In a robot vacuum, clean air has to get from the dust cup's filter to the fan, and this part leads it there; 30,000 a year. The datum is the fan's axis and the rim of the fan's chamber, 66 mm square with 26 mm corners, which the part must also close. The fan's inlet is 24 mm, in a rubber ring of 34 mm that needs a socket. The cup's outlet, 40 × 9.5 mm, faces forward 122.3 mm behind the axis and 48.5 mm to its right, 4 to 13.5 mm above the rim. Ribs of the top cover begin 20 mm above, but cables cross beneath them, down to 17 mm above the rim. Behind and to the left, the brush motor's hood rises 7.8 mm above the rim; its nearest corner, rounded to 5.6 mm, lies 17.1 mm right and 54.4 mm behind. Screw posts stand level with the rim at 13.5 mm left, 47.5 mm behind and at 80.5 mm right, 99 mm behind, and one 32 mm lower at 26.5 mm right, 41 mm ahead. A circuit board needs a support 4 mm above the rim, 6.5 mm right and 31 mm ahead; its rear edge runs 26 mm ahead. The fan's lead comes up 24.5 mm left and 16 mm behind.

Duct and chamber lid meet at the same level, so I make them one piece: a 2 mm deck over the chamber, with a channel standing 13 mm high on it. That saves a joint that could leak on the suction side.

The channel is 13 mm deep inside and 44.8 mm wide, or 580 mm², as far as its bend. Beyond that it narrows to 41 mm, or 535 mm², still 18% above the 450 mm² of the 24 mm inlet. The tightest place on the way is the cup's outlet, 380 mm². The channel is open at the top, which lets it come straight out of the mould; a flat lid is welded on afterwards. The mouth is 42 mm wide, 1 mm more than the cup's outlet on each side, and the 2.4 mm left between the two walls is for a foam seal.

ABS moulds and welds easily, and nothing here is heavily loaded. Two ears and a hollow leg take the three screws, and a post carries the board's corner. A notch open at the edge lets the fan's lead be laid in with its plug already on. It also opens the chamber, so a bead of hot-melt glue must shut it round the lead.

CAD program (build123d, mm):

```python
"""Duct. The origin is the middle of the robot's top face: x points to its left, y ahead and z down. The fan's axis stands at GRILLE, and the chamber's rim lies at DECK_Z."""

import math
from build123d import *

STOUT = 2.8  # the channel's walls are 0.2 thinner than this
DRAFT = 0.6
COVE, COVE_S = 1.4, 0.9  # inside corners of the stout walls; of the thin ones
BOSS = 5.8
CLEAR = 3.2
BOSS_S = 4.4
PILOT_S = 1.7
LEG_D, LEG_BORE = 9.4, 6.6  # hollow screw legs
R = 175
SOLE = 77  # the robot's underside; here only the far end of through cuts
LEG_Z = 62
GRILLE = (48.5, 29)
DUCT_W, DUCT_Y, DUCT_Z, DECK_Z, MOUTH = 25, -91, 15, 30, (21, 16, 27)
CHAMBER_W = 66
CHAMBER_CORNER = 26
BLOWER_NECK = 30
MOUNT_D = 34
BLOWER_LEAD = (73, 13)
DECK_EARS, DECK_LEG = [(62, -18.5), (-32, -70)], (22, 70)
BOARD_Z = 26
BOARD_SCREWS = [(-15, 122), (15, 122), (-42, 60), (42, 60)]


def polar(r, angle, about=(0, 0)):
    return about[0] + r * math.cos(math.radians(angle)), about[1] + r * math.sin(math.radians(angle))


def turns(corners):
    """Each corner with its radius, the directions into and out of it, and the angle between them."""
    spots = [Vector(c[0], c[1]) for c in corners]
    for k, spot in enumerate(spots):
        into, out = (spot - spots[k - 1]).normalized(), (spots[(k + 1) % len(spots)] - spot).normalized()
        yield spot, corners[k][2] if len(corners[k]) > 2 else 0, into, out, math.atan2(into.cross(out).Z, into.dot(out))


def grown(corners, by):
    """The outline moved outward."""
    hand, moved = math.copysign(1, sum(t[4] for t in turns(corners))), []
    for spot, r, into, out, turn in turns(corners):
        spot += Vector(into.Y + out.Y, -into.X - out.X) * (hand * by / (1 + math.cos(turn)))
        moved.append((spot.X, spot.Y, r and max(r + by * math.copysign(1, turn * hand), 0.2)))
    return moved


def outline(corners, z=0.0):
    """A closed line through corners (x, y) or (x, y, radius)."""
    bends, edges = [], []
    for spot, r, into, out, turn in turns(corners):
        spot, reach = spot + Vector(0, 0, z), r * math.tan(abs(turn) / 2)
        bends.append((spot - into * reach, spot + (out - into).normalized() * r * (1 / math.cos(turn / 2) - 1) if r else None, spot + out * reach))
    for k, (start, middle, end) in enumerate(bends):
        if middle is not None:
            edges.append(Edge.make_three_point_arc(start, middle, end))
        if (bends[(k + 1) % len(bends)][0] - end).length > 1e-5:
            edges.append(Edge.make_line(end, bends[(k + 1) % len(bends)][0]))
    return Wire(edges)


def rect(x0, x1, y0, y1, r=0):
    return [(x0, y0, r), (x1, y0, r), (x1, y1, r), (x0, y1, r)]


def oblong(at, wide, long, r=0):
    return rect(at[0] - wide / 2, at[0] + wide / 2, at[1] - long / 2, at[1] + long / 2, r)


def wrapped(circles):
    """The outline of a band laid anticlockwise round circles (x, y, r)."""
    leaves = [math.atan2(b[1] - a[1], b[0] - a[0]) - math.acos((a[2] - b[2]) / math.dist(a[:2], b[:2])) for a, b in zip(circles, circles[1:] + circles[:1])]
    corners = []
    for k, (x, y, r) in enumerate(circles):
        arc = (leaves[k] - leaves[k - 1]) % math.tau
        corners += [(*polar(r / math.cos(arc / 4), math.degrees(leaves[k - 1] + arc * f), (x, y)), r) for f in (0.25, 0.75)]
    return corners


def prism(corners, z0, z1, draft=0.0, grow=0.0):
    """An extrusion from z0 to z1 that narrows by its draft."""
    first = outline(grown(corners, grow), z0)
    if not draft:
        return Solid.extrude(Face(first), Vector(0, 0, z1 - z0))
    return Solid.make_loft([first, outline(grown(corners, grow - abs(z1 - z0) * math.tan(math.radians(draft))), z1)], ruled=True)


def block(x0, x1, y0, y1, z0, z1, draft=0.0, r=0):
    return prism(rect(x0, x1, y0, y1, r), z0, z1, draft)


def post(at, d, z0, z1, draft=0.0):
    """A round boss or hole of diameter d at z0, which narrows by its draft."""
    plane, long = Plane((at[0], at[1], z0), x_dir=(1, 0, 0), z_dir=(0, 0, z1 - z0)), abs(z1 - z0)
    return Solid.make_cone(d / 2, d / 2 - long * math.tan(math.radians(draft)), long, plane) if draft else Solid.make_cylinder(d / 2, long, plane)


def turned(corners, at=(0, 0)):
    """A revolve about z of corners (r, z)."""
    return Pos(at[0], at[1]) * Solid.revolve(Face(Plane.XZ.location * outline(corners)), 360, Axis.Z)


def leg(at, z0):
    """A hollow leg that takes a screw down to a low boss: its outside, and its bore."""
    return post(at, LEG_D, z0, LEG_Z, DRAFT), turned([(0, z0 - 1), (LEG_BORE / 2 + 0.1, z0 - 1), (LEG_BORE / 2 - 0.45, LEG_Z - 2), (CLEAR / 2, LEG_Z - 2), (CLEAR / 2, LEG_Z + 1), (0, LEG_Z + 1)], at)


def join(*features):
    add([s for f in features for s in f.solids()])


def cut(*features):
    add([s for f in features for s in f.solids()], mode=Mode.SUBTRACT)


def sharp_corners(shape, *places):
    """The sharp inside corners of a shape that lie in or on these solids, ready to be blended."""
    boxes, seen, found = [(place, place.bounding_box(0.01, False)) for place in places], {}, []
    for face in shape.faces():
        for edge in face.edges():
            other = seen.setdefault(edge, face)
            if other is not face:
                at = edge @ 0.5
                near = [place for place, box in boxes if all(a - 0.01 < v < b + 0.01 for a, v, b in zip(box.min, at, box.max))]
                if near and face.normal_at(at).cross(other.normal_at(at)).dot(edge % 0.5) < -0.6 and any(place.distance_to(at) < 0.01 for place in near):
                    found.append(edge)
    return found


def coved(hollow, radius, end=0):
    """A hollow whose floor, its first or its last face along z, is blended into its walls."""
    return hollow.fillet(radius, hollow.faces().sort_by(Axis.Z)[end].edges())


DUCT = [(-DUCT_W, DUCT_Y), (DUCT_W, DUCT_Y), (DUCT_W, -36, 15), (*polar(34, 5, GRILLE), 22), (*polar(34, 95, GRILLE), 22), (-DUCT_W, -24, 30)]


def duct_mouth(z0, z1):
    return block(-MOUTH[0], MOUTH[0], DUCT_Y - 1, DUCT_Y + 3, z0, z1)


floor = DECK_Z - 2
with BuildPart() as duct:
    join(prism(oblong(GRILLE, CHAMBER_W + 4, CHAMBER_W + 4, CHAMBER_CORNER + 2), floor, DECK_Z), prism(DUCT, DECK_Z, DUCT_Z, DRAFT), post(GRILLE, MOUNT_D + 3.6, DECK_Z, DECK_Z + 5, 1))
    fillet(sharp_corners(duct.part, post(GRILLE, MOUNT_D + 4, DECK_Z, DECK_Z + 1), prism(DUCT, floor - 1, floor, 0, 1)), COVE_S)
    join(*[prism(wrapped([(*at, 5.5), (*root, 5.5)]), floor, DECK_Z) for at, root in zip((*DECK_EARS, DECK_LEG), ((56, 2), (-20, -70), (28, 56)))], leg(DECK_LEG, DECK_Z)[0], post(BOARD_SCREWS[3], BOSS, BOARD_Z, DECK_Z - 1, -DRAFT))
    join(post(BOARD_SCREWS[3], BOSS_S - 0.4, DECK_Z, DECK_Z + 1.5))
    cut(coved(prism([(x, y, r[0] if r else 4.2) for x, y, *r in DUCT], DUCT_Z - 1, floor, DRAFT, -STOUT + 0.2), COVE, -1), duct_mouth(DUCT_Z - 1, MOUTH[2]), coved(post(GRILLE, MOUNT_D, DECK_Z, DECK_Z + 6, -1), COVE_S), post(GRILLE, BLOWER_NECK - 6, 0, SOLE), leg(DECK_LEG, floor)[1])
    cut(*[post(at, CLEAR, 0, SOLE) for at in DECK_EARS], post(BOARD_SCREWS[3], PILOT_S, 0, SOLE))
    cut(block(BLOWER_LEAD[0] - 1.6, R, BLOWER_LEAD[1] - 1.6, BLOWER_LEAD[1] + 1.6, floor - 1, DECK_Z + 1, 0, 1.6))  # the blower's lead is laid in from the side

result = duct.part
```
